Purge gas leaves a glove box compartment through this fitting, which joins the wall to a wide hose and carries a non-return valve at its tip.

Datum: the flange face that meets the gasket.
- The wall is 3 or 5 mm thick with a 65 mm hole. The gasket is 88 mm across and is squeezed to 2 mm.
- An M64 x 2 nut, 16 mm high, clamps from the hose side and must engage fully.
- The hose has a soft cuff of 42 mm bore, pushed on 30 mm.
- The valve is a silicone disc, 34 mm across and 0.5 mm thick. A 4 mm push-in stud with an 8 mm head holds its centre and grips 3.5 mm in all.
- Pass 20 L/min well below 1 mbar, begin to open near 0.1 mbar, and shut against air.
- Nitrogen, argon and chemical vapours; -20 to +70 °C.
- 300 a year.

At 300 a year I turn the vent from polypropylene rod, which resists the vapours and needs no threaded mould, then drill the valve holes.

A 90 mm flange covers the gasket. The neck is 26 mm long: 2 + 5 + 16 = 23 mm are used on the thicker wall. A 4 mm relief at its root lies within gasket and wall, so the nut always meets full thread.

The hose stem is 43 mm with a 44 mm barb, which stretches the cuff slightly. A 36 mm bore leaves a 3.5 mm wall there.

The valve seat is a 3 mm web, as the stud grips 3.5 mm including the disc. Six 8 mm holes give 302 mm²; 20 L/min passes at 1.1 m/s, so they cost under 0.05 mbar. The disc overlaps the 31 mm rim by 1.5 mm. The rim stands 0.4 mm above the web, so the stud pulls the disc into a shallow dish that presses itself shut. Opening at 0.1 mbar is an estimate to be tested.

The part in FreeCAD (millimetres):

```python
"""Vent."""

import math

import FreeCAD as App
import Part
from FreeCAD import Vector

RELIEF_W = 4
RELIEF_DEEP = 1.5
FITTING_D, FITTING_FLANGE, FITTING_BORE, FITTING_NECK = 90, 6, 36, 26
FITTING_THREAD = 64  # M64 x 2
VENT_TAIL = (43, 44, 30, 36)
SEAT_D, SEAT_T, SEAT_HOLE, SEAT_CIRCLE, SEAT_HOLES = 31, 3, 8, 21, 6  # the tip of each vent is the seat of its check valve
VALVE_SET = 0.4
STUD_D = 4
SEAT_Z = FITTING_NECK + VENT_TAIL[2] - VALVE_SET


def ring(outside, bore, height):
    return Part.makeCylinder(outside / 2, height).cut(Part.makeCylinder(bore / 2, height))


def threaded_neck(thread, length):
    neck = Part.makeCylinder(thread / 2, length)
    top = [e for e in neck.Edges if abs(e.CenterOfMass.z - length) < 1e-6]
    neck = neck.makeChamfer(RELIEF_DEEP, top)
    return neck.cut(ring(thread, thread - 2 * RELIEF_DEEP, RELIEF_W))


def bulkhead(neck):
    flange = Part.makeCylinder(FITTING_D / 2, FITTING_FLANGE, Vector(0, 0, -FITTING_FLANGE))
    bottom = [e for e in flange.Edges if abs(e.CenterOfMass.z + FITTING_FLANGE) < 1e-6]
    flange = flange.makeChamfer(RELIEF_DEEP, bottom)
    return flange.fuse(threaded_neck(FITTING_THREAD, neck))


def barb(tail):
    """Half section of a hose tail from its tip: (radius, height)."""
    stem, crest, length, _ = tail
    tip = FITTING_NECK + length
    return [(stem / 2, tip), (crest / 2, tip - 5), (crest / 2, tip - 6), (stem / 2, tip - 6), (stem / 2, FITTING_NECK)]


def hose_connector(tail):
    tip = FITTING_NECK + tail[2]
    section = [(0, tip), *barb(tail), (0, FITTING_NECK), (0, tip)]
    profile = Part.Face(Part.makePolygon([Vector(r, 0, z) for r, z in section]))
    hose_tail = profile.revolve(Vector(0, 0, 0), Vector(0, 0, 1), 360)
    bore = Part.makeCylinder(tail[3] / 2, FITTING_FLANGE + tip + 2, Vector(0, 0, -FITTING_FLANGE - 1))
    return bulkhead(FITTING_NECK).fuse(hose_tail).cut(bore)


seat_bottom = SEAT_Z - SEAT_T
seat = Part.makeCylinder(FITTING_BORE / 2, SEAT_T, Vector(0, 0, seat_bottom))
holes = [Part.makeCylinder(STUD_D / 2, SEAT_T, Vector(0, 0, seat_bottom))]
for i in range(SEAT_HOLES):
    angle = 2 * math.pi * i / SEAT_HOLES
    center = Vector(SEAT_CIRCLE / 2 * math.cos(angle), SEAT_CIRCLE / 2 * math.sin(angle), seat_bottom)
    holes.append(Part.makeCylinder(SEAT_HOLE / 2, SEAT_T, center))
seat = seat.cut(holes)

rim = ring(FITTING_BORE, SEAT_D, VALVE_SET).translated(Vector(0, 0, SEAT_Z))

result = hose_connector(VENT_TAIL).multiFuse([seat, rim]).removeSplitter()
Part.show(result)
```
